A welding robot stands on a floor pedestal. This piece closes the pedestal's column and is the seat that the robot bolts to. Datum: centre of the seat, x forward.

- Above: the robot's base, 340 mm square over its feet, with 18 mm holes for M16 bolts at (±150, ±150). Its connector box, 204 mm wide and open below, reaches back to x = −210; the room inside ends at x = −199. The bolts reach 20 mm below the seat.
- Two 10 mm dowels, pressed in here, locate the base at (150, −120) and (−150, 120). They stand 10 mm proud.
- Below: a square steel tube, 280 mm outside with 16 mm corner radii, welded on.
- Load: 2 kN m of tilting moment in any direction.
- The seat must be flat after welding, and bases are exchanged between pedestals.
- Room: 450 mm square.
- Indoors, with spatter; hands touch the edges.
- 400 a year.

The piece must be weldable, flat and threaded, so it is S235 plate, laser cut to 400 mm square. That just closes the connector box from below; the box's rear wall hangs 10 mm over the edge. Welding pulls a plate out of flat. It therefore starts at 20 mm and is faced to 18 mm once it sits on the column, and only then reamed and tapped.

The M16 threads go right through. They lie outside the tube, about 13 mm clear of its rounded corner, so the bolt ends come out in free air. Tilting over a corner puts 2,000/0.424 = 4.7 kN on one bolt. With a 21 mm lever to the tube's corner and a strip some 60 mm wide, the plate sees about 30 MPa.

The dowel holes are blind, 11 mm deep, and are reamed at one setting with the seat. A 200 mm hole in the middle saves 4.4 kg. The outer edges get a 0.4 mm chamfer for the hands.

The model, in FreeCAD:

```python
"""Pedestal top. The origin is the middle of its underside; the seat lies at z = 18."""

import math
import FreeCAD as App
import Part
from FreeCAD import Vector

EDGE_BREAK = 0.4


def corners(x, y):
    return [(i * x, j * y) for i, j in ((1, 1), (-1, 1), (-1, -1), (1, -1))]


TOP_SIDE = 400
PLATE_HOLE = 200
PLATE_R = 15
TOP_T = 18  # the top is faced to this after welding
BASE_BOLTS = 300
BOLT_D = 16
PIN_D, PIN_DEPTH = 10, 11
PIN_DRILL_D, PIN_DRILL_DEPTH, DRILL_POINT = 9.8, 12, 140
BASE_PINS = corners(BASE_BOLTS / 2, 120)[::2]


def pin_hole():
    """A reamed blind hole down from z = 0. It ends in the drill's point."""
    r, drill_r = PIN_D / 2, PIN_DRILL_D / 2
    tip = PIN_DRILL_DEPTH + drill_r / math.tan(math.radians(DRILL_POINT / 2))
    profile = [(0, 1), (r, 1), (r, -PIN_DEPTH), (drill_r, -PIN_DEPTH), (drill_r, -PIN_DRILL_DEPTH), (0, -tip), (0, 1)]
    face = Part.Face(Part.makePolygon([Vector(x, 0, z) for x, z in profile]))
    return face.revolve(Vector(0, 0, 0), Vector(0, 0, 1), 360)


top = Part.makeBox(TOP_SIDE, TOP_SIDE, TOP_T, Vector(-TOP_SIDE / 2, -TOP_SIDE / 2, 0))
top = top.makeFillet(PLATE_R, [e for e in top.Edges if e.BoundBox.ZLength > TOP_T / 2])
top = top.cut(Part.makeCylinder(PLATE_HOLE / 2, TOP_T + 2, Vector(0, 0, -1)))
top = top.makeChamfer(EDGE_BREAK, [e for e in top.Edges if e.BoundBox.ZLength < 0.01])

bolts = [Part.makeCylinder(BOLT_D / 2, TOP_T + 2, Vector(x, y, -1)) for x, y in corners(BASE_BOLTS / 2, BASE_BOLTS / 2)]
pins = [pin_hole().translated(Vector(x, -y, TOP_T)) for x, y in BASE_PINS]
for tool in bolts + pins:
    top = top.cut(tool)

result = top
Part.show(result)
```
